- Carries 200 A past the hinge of a drop-out fuse, so that the loose bearing does not have to.
- Datum: hinge journal axis, cutout upright. "In" means toward the insulator.
- Hinge: brass pad facing down, 30 mm above the journal, from 34 to 70 mm in. It tapers from 48 to 36 mm wide at its inner end. One M8 bolt, 58 mm in. Cheeks stand 48 mm apart.
- Moving side: two silvered cams of 9 mm radius, centred 5 mm above the journal and 3 mm in, each from 11 to 24 mm either side of the middle. They press from the outer side, and wipe off as the fuse opens.
- Between the cams a cable clamp, 23 mm wide, swings through.
- A separate steel spring of the same outline backs the part and gives about 40 N at each cam.
- Rain and dust. One per cutout, 3,000 a year.

Copper is chosen for conduction alone, since the steel spring behind supplies the force. Half-hard strip of 1.5 mm bends with the spring, and silver suits a face that is wiped at each opening.

The part is a fork. Overall it is 47 mm wide, 0.5 mm clear of each cheek, and the gap between its fingers is 23.5 mm so that the cable clamp can pass. That leaves two fingers of 11.75 mm, together 35 mm², or 200 / 35 = 5.7 A/mm². This is dense for a bar, but the path is only about 46 mm long. The loss is 1.7×10⁻⁵ Ω·mm × 46 / 35 × 200² = 0.9 W, which the brass pad can draw off. Temperature rise is still to be tested.

Two bends with a 5 mm inside radius, over three thicknesses, carry the fingers from the pad to a flat of nearly 6 mm under the cams. The bolt hole is 8.1 mm, a close fit on M8, so the bolt itself centres the fork. Only friction keeps the fork from turning on it, so the fingers are held midway between the cheeks while the bolt is tightened. The tail follows the pad's taper.

The part in CadQuery (millimetres):

```python
"""Lower contact.

Origin on the journal's axis, midway between the cheeks; +x points down, +z away from the insulator."""

import math

import cadquery as cq

PIVOT_X, PIVOT_Z = 50, 224  # journal, from the middle of the insulator's lower end face
ARM_T = 6
ARM_HOLES = (166, 187)
STRAP_T = 3
SEAT = ARM_T + STRAP_T  # hinge's seat, below that end face; the arm and a copper strap lie between
LEAF_T = 1.5
HINGE_BACK = SEAT - PIVOT_X
TAIL_T = 11
CLOSE_HOLE = 8.1
HINGE_FACE = HINGE_BACK + TAIL_T
CHEEK_FOOT, TAIL_Z, TAIL_W = -49, -70, 36
FINGER_W, FINGER_GAP, FINGER_R, FINGER_ROOT, FINGER_KNEE, FINGER_FLAT = 47, 23.5, 6.5, -46, -38, (-11, -2)  # 40 N each; 1 W in both at 200 A
CAM_R = 9
CAM_AT = (-5, -3)

HINGE_BOLT_Z = ARM_HOLES[0] - PIVOT_Z

x, z = HINGE_FACE, CAM_AT[1] - CAM_R
face = [(x, TAIL_Z), (x, FINGER_KNEE), (FINGER_FLAT[0], z), (FINGER_FLAT[1], z)]

# The other side of the sheet, one thickness in from the face
slope = math.atan2(z - FINGER_KNEE, FINGER_FLAT[0] - x)
back = [
    (x + LEAF_T, TAIL_Z),
    (x + LEAF_T, FINGER_KNEE - LEAF_T * math.tan((math.pi / 2 - slope) / 2)),
    (FINGER_FLAT[0] + LEAF_T * math.tan(slope / 2), z - LEAF_T),
    (FINGER_FLAT[1], z - LEAF_T),
]

leaf = cq.Workplane("XZ").polyline(face + back[::-1]).close().extrude(FINGER_W / 2, both=True)
for corners, radius in ((face[1:3], FINGER_R), (back[1:3], FINGER_R - LEAF_T)):
    for u, v in corners:
        leaf = leaf.edges("|Y").edges(cq.selectors.NearestToPointSelector((u, 0, v))).fillet(radius)

outline = (
    cq.Workplane("YZ")
    .polyline([
        (-FINGER_W / 2, 0),
        (-FINGER_W / 2, CHEEK_FOOT),
        (-TAIL_W / 2, TAIL_Z),
        (TAIL_W / 2, TAIL_Z),
        (FINGER_W / 2, CHEEK_FOOT),
        (FINGER_W / 2, 0),
    ])
    .close()
    .extrude(PIVOT_X, both=True)
)
gap = (
    cq.Workplane("YZ")
    .rect(FINGER_GAP, -2 * FINGER_ROOT)
    .extrude(PIVOT_X, both=True)
    .edges("|X")
    .fillet(2)
)
bolt_hole = (
    cq.Workplane("YZ")
    .center(0, HINGE_BOLT_Z)
    .circle(CLOSE_HOLE / 2)
    .extrude(PIVOT_X, both=True)
)

result = leaf.intersect(outline).cut(gap).cut(bolt_hole)
```
